Piston for a double-acting gripper cylinder of 25 mm bore, 22.7 mm stroke and up to 0.7 MPa. Heights are from its underside.

- It guides the lower end of the rod. Side forces are small.
- It carries a double-acting seal, 25 × 19 × 2.4 mm.
- On top it carries a rubber ring magnet, 24 × 18 × 5 mm, which a flat disc above must nip by 0.1 mm.
- The rod's 6.97 mm spigot passes through and is sealed by an O-ring 7 × 1.5 under the disc.
- An M6 locknut, 6 mm high with a 14.2 mm flange, clamps from below with 2.3 kN. At most 2 mm of it may stand out below.
- At the end of the stroke the underside lands on a rim between 16 and 21 mm in diameter.
- Height available: 15 mm. Yearly need: 6,000.

Brass C360 runs well against the cylinder and turns quickly. Lands, seal groove and bore are cut in one chucking, so they share an axis.

Two lands of 24.9 mm, one on each side of the 3 mm seal groove, guide the piston with 0.05 mm of clearance a side. With small side forces, no separate guide ring is needed.

The locknut sits in a recess 16 mm wide and 4 mm deep, which keeps the whole piston to 13 mm. A wall of 1.5 mm remains between that recess and the seal groove.

The magnet's seat is 17.8 mm across and 4.9 mm high, so a 5 mm magnet is nipped by 0.1 mm. In the top, a seat of 9.4 × 2 mm squeezes the O-ring's cord by about 19% against the spigot.

The part in build123d (millimetres):

```python
"""Piston."""

from build123d import *

EDGE = 0.3  # broken edges
LEAD = 0.4  # lead-in chamfers
BORE = 25
RING_GROOVE_W = 2
NUT_ROOM = 16  # the locknut's recess
PISTON_D, PISTON_H, PISTON_LAND, NUT_SINK = 24.9, 13, 2, 4
PISTON_SEAL_ID = 19
PISTON_GROOVE_W = 3
MAGNET_ID = 18
MAGNET_T = 5
MAGNET_SEAT_D, MAGNET_SEAT_L = MAGNET_ID - 0.2, MAGNET_T - 0.1  # the disc above nips the rubber magnet
ROD_RING_ID, ROD_RING_SEAT = 7, 9.4  # O-ring 7 x 1.5
SPIGOT_HOLE = ROD_RING_ID


def half_section(*corners):
    """Half of a round piece, from its (diameter, z) corners."""
    with BuildSketch(Plane.XZ) as half:
        with BuildLine():
            Polyline(*[(d / 2, z) for d, z in corners], close=True)
        make_face()
    return half.sketch


seat_z, ring_z = PISTON_H - MAGNET_SEAT_L, PISTON_H - RING_GROOVE_W
with BuildPart() as piston:
    revolve(half_section((NUT_ROOM + 2 * EDGE, 0), (PISTON_D - 2 * EDGE, 0), (PISTON_D, EDGE), (PISTON_D, seat_z - LEAD), (PISTON_D - 2 * LEAD, seat_z),
                         (MAGNET_SEAT_D, seat_z), (MAGNET_SEAT_D, PISTON_H - LEAD), (MAGNET_SEAT_D - 2 * LEAD, PISTON_H),
                         (ROD_RING_SEAT + 2 * EDGE, PISTON_H), (ROD_RING_SEAT, PISTON_H - EDGE), (ROD_RING_SEAT, ring_z),
                         (SPIGOT_HOLE, ring_z), (SPIGOT_HOLE, NUT_SINK), (NUT_ROOM, NUT_SINK), (NUT_ROOM, EDGE)), Axis.Z)
    with BuildSketch(Plane.XZ):  # the piston seal's groove
        with Locations((PISTON_SEAL_ID / 2, PISTON_LAND)):
            Rectangle(BORE, PISTON_GROOVE_W, align=Align.MIN)
    revolve(axis=Axis.Z, mode=Mode.SUBTRACT)

result = piston.part
```
